A robotic lawn mower's vision computer sits in a sealed box and sheds 8 W through an opening in the box's floor; this part closes the opening and takes the heat outside, amid rain, hose water and wet grass; 60,000 are needed a year. Measured from the opening's centre on its upper sealing face, z up, the opening is 137 x 61 mm with 14 mm corners, a soft gasket needs a pressing face at z 1.6, four bosses for 3.9 mm screws end at z 1.6 at (±81, ±16), and the outside is free down to z -26. The computer's board rests at z -6 with 3.2 mm holes at (±50, ±17), and its heat spreader, 44 x 32 mm in the middle, faces down at z -13.7 on a soft thermal pad 1 mm thick.

The part has to be a lid, a heat path and a mount at once, so I die cast it in A380 as a tray with fins. The tray hangs in the opening with a 3.5 mm floor at z -14.5, which squeezes the 1 mm pad to 0.8 mm. Its flange, 147 x 71 mm, presses the gasket, and four ears rest on the bosses, so they set the squeeze.

Thirteen fins stand 5 mm below the floor at about 11 mm pitch, 1.8 mm thick at the tip and drafted 3° so that the die lets go. Wide gaps shed grass better than fine ones. Fins and floor give about 0.015 m²; at 15 W/m²K in moving air, 8 W warms them by 8 / (15 x 0.015) = 36 K, which is to be tested.

Four posts with M3 threads 7.4 mm deep carry the board. The outside is painted, and the pad's seat is masked to stay bare.

The model, in build123d:

```python
"""Heat sink.

x and y are measured from the opening's centre, but z from the ground: the opening's upper sealing face, the brief's z 0, lies at COLLAR_Z = 113.
"""

import math
from build123d import *

WALL = 3.5
GASKET_GAP = 1.6
CLEAR = 4.4
SMALL_BOSS = 6.5
TAP_DRILL, TAP_RUN = {3: 2.5, 4: 3.3}, 1.2  # for M3 and M4 in the die castings, and how far the drill goes past the thread
MID_FLOOR = 90
SINK_Y, SINK, SINK_R = -147.5, (137, 61), 14
FIN_PITCH, FINS = 11.2, 13
SINK_FLOOR, COLLAR_Z = 95, 113
SINK_SCREWS = [(81, SINK_Y - 16), (81, SINK_Y + 16)]
COMPUTER_Z = 107
COMPUTER_HOLES = (100, 34)
COMPUTER_THREAD = 7.4
ON_BASE = (Align.CENTER, Align.CENTER, Align.MIN)


def lean(height, draft):
    return abs(height) * math.tan(math.radians(draft))


def both_sides(half):
    """A +x half, and its mirror image back to the start."""
    return [*half, *((-p[0], *p[1:]) for p in reversed(half) if p[0])]


def moved(corners, x=0, y=0):
    return [(p[0] + x, p[1] + y, *p[2:]) for p in corners]


def oblong(width, length, radius=0, x=0, y=0):
    return moved(both_sides([(width / 2, -length / 2, radius), (width / 2, length / 2, radius)]), x, y)


def row_of(pitch, count):
    return [pitch * (k - (count - 1) / 2) for k in range(count)]


def headings(corners):
    """The corners as points, the way from each to the next, and the turn at each."""
    points = [Vector(c[0], c[1]) for c in corners]
    ways = [(b - a).normalized() for a, b in zip(points, points[1:] + points[:1])]
    return points, ways, [math.atan2(ways[k - 1].cross(way).Z, ways[k - 1].dot(way)) for k, way in enumerate(ways)]


def shrunk(corners, inset):
    """Corners (x, y, radius), anticlockwise and inset smaller all round."""
    points, ways, turns = headings(corners)
    if sum(a.cross(b).Z for a, b in zip(points, points[1:] + points[:1])) < 0:
        return shrunk(corners[::-1], inset)
    points = [p + Vector(0, 0, 1).cross(ways[k - 1] + ways[k]) * (inset / (1 + math.cos(turns[k]))) for k, p in enumerate(points)]
    return [(p.X, p.Y, max(c[2] - inset * math.copysign(1, t), 0.4) if len(c) > 2 and c[2] else 0) for p, c, t in zip(points, corners, turns)]


def outline(corners, z=0, inset=0, plane=Plane.XY):
    """The sketch through corners (x, y, radius), drawn inset smaller all round, z above its plane."""
    corners = shrunk(corners, inset)
    points, ways, turns = headings(corners)
    reach = [c[2] * math.tan(abs(t) / 2) for c, t in zip(corners, turns)]
    room = [min(1, 0.98 * (points[k] - points[k - 1]).length / max(reach[k] + reach[k - 1], 1e-9)) for k in range(len(points))]
    reach = [r * min(room[k], room[(k + 1) % len(room)]) for k, r in enumerate(reach)]
    edges = []
    for k, p in enumerate(points):
        edges.append(Edge.make_line(points[k - 1] + ways[k - 1] * reach[k - 1], p - ways[k - 1] * reach[k]))
        if reach[k]:
            edges.append(Edge.make_tangent_arc(p - ways[k - 1] * reach[k], ways[k - 1], p + ways[k] * reach[k]))
    return plane.offset(z) * Face(Wire(edges))


def prism(corners, z0, z1, draft=1, inset=0, mode=Mode.ADD, plane=Plane.XY):
    """An outline at z0, carried to z1; it narrows on the way by the draft."""
    loft([outline(corners, z0, inset, plane), outline(corners, z1, inset + lean(z1 - z0, draft), plane)], ruled=True, mode=mode)


def pocket(corners, z0, z1, draft=1, inset=0, plane=Plane.XY):
    prism(corners, z0, z1, draft, inset, Mode.SUBTRACT, plane)


def bosses(spots, d, tip, root, draft=1, mode=Mode.ADD, plane=Plane.XY):
    """Round bosses, d across at the tip and wider toward the root."""
    with Locations(*[plane.location * Pos(x, y, tip) * Rot(180 * (root < tip), 0, 0) for x, y in spots]):
        if draft:
            Cone(d / 2, d / 2 + lean(root - tip, draft), abs(root - tip), align=ON_BASE, mode=mode)
        else:
            Cylinder(d / 2, abs(root - tip), align=ON_BASE, mode=mode)


def holes(spots, d, floor, mouth, draft=0, plane=Plane.XY, mode=Mode.SUBTRACT):
    bosses(spots, d, floor, mouth, draft, mode, plane)


def tapped_holes(spots, d, end, mouth):
    """Blind threads, with the point of the tapping drill beyond their end."""
    way, r = math.copysign(1, end - mouth), TAP_DRILL[d] / 2
    floor = end + way * TAP_RUN
    pin = Solid.revolve(outline([(0, mouth), (d / 2, mouth), (d / 2, end), (r, end), (r, floor), (0, floor + way * lean(r, 31))], plane=Plane.XZ), 360, Axis.Z)
    add([Pos(*spot[:2]) * pin for spot in spots], mode=Mode.SUBTRACT)


def ribs(lines, thick, tip, root, draft=0.7, mode=Mode.ADD, plane=Plane.XY):
    """Straight ribs from a to b, thick at the tip."""
    bars = []
    for a, b in lines:
        side = Vector(a[1] - b[1], b[0] - a[0]).normalized() * (thick / 2)
        plan = [(p.X, p.Y) for p in (Vector(a) - side, Vector(b) - side, Vector(b) + side, Vector(a) + side)]
        bars.append(loft_of(outline(plan, tip, 0, plane), outline(plan, root, -lean(root - tip, draft), plane)))
    add(bars, mode=mode)


def loft_of(*faces):
    return Solid.make_loft([face.outer_wire() for face in faces], ruled=len(faces) == 2)


COMPUTER_POSTS = [p[:2] for p in oblong(*COMPUTER_HOLES)]


def heat_sink_casting():
    shape, flange, ears = oblong(*SINK, SINK_R), COLLAR_Z + GASKET_GAP, moved(both_sides(SINK_SCREWS), 0, -SINK_Y)
    fin_half = lambda x: SINK[1] / 2 - SINK_R - 1.5 + math.sqrt(SINK_R ** 2 - max(abs(x) - SINK[0] / 2 + SINK_R, 0) ** 2) - 5 * (abs(x) > 60)
    with BuildPart() as sink:
        prism(shape, flange, SINK_FLOOR, 1.5, -0.1)
        prism(shape, flange, flange + WALL, 3, -5)
        ribs([((x - math.copysign(13, x), y), (x, y)) for x, y in ears], 10, flange + WALL, flange, 3)
        bosses(ears, 10.6, flange + WALL, flange, 3)
        pocket(shape, flange + WALL, SINK_FLOOR + WALL, 2, 2.2)
        ribs([((x, -fin_half(x)), (x, fin_half(x))) for x in (max(min(x, 66.5), -66.5) for x in row_of(FIN_PITCH, FINS))], 1.8, MID_FLOOR, SINK_FLOOR + 1, 3)
        bosses(COMPUTER_POSTS, SMALL_BOSS, COMPUTER_Z, SINK_FLOOR + 1, 2)
        holes(ears, CLEAR, flange, flange + WALL, 3)
    return sink.part


with BuildPart() as sink:
    add(heat_sink_casting())
    tapped_holes(COMPUTER_POSTS, 3, COMPUTER_Z - COMPUTER_THREAD, COMPUTER_Z)

result = sink.part
```
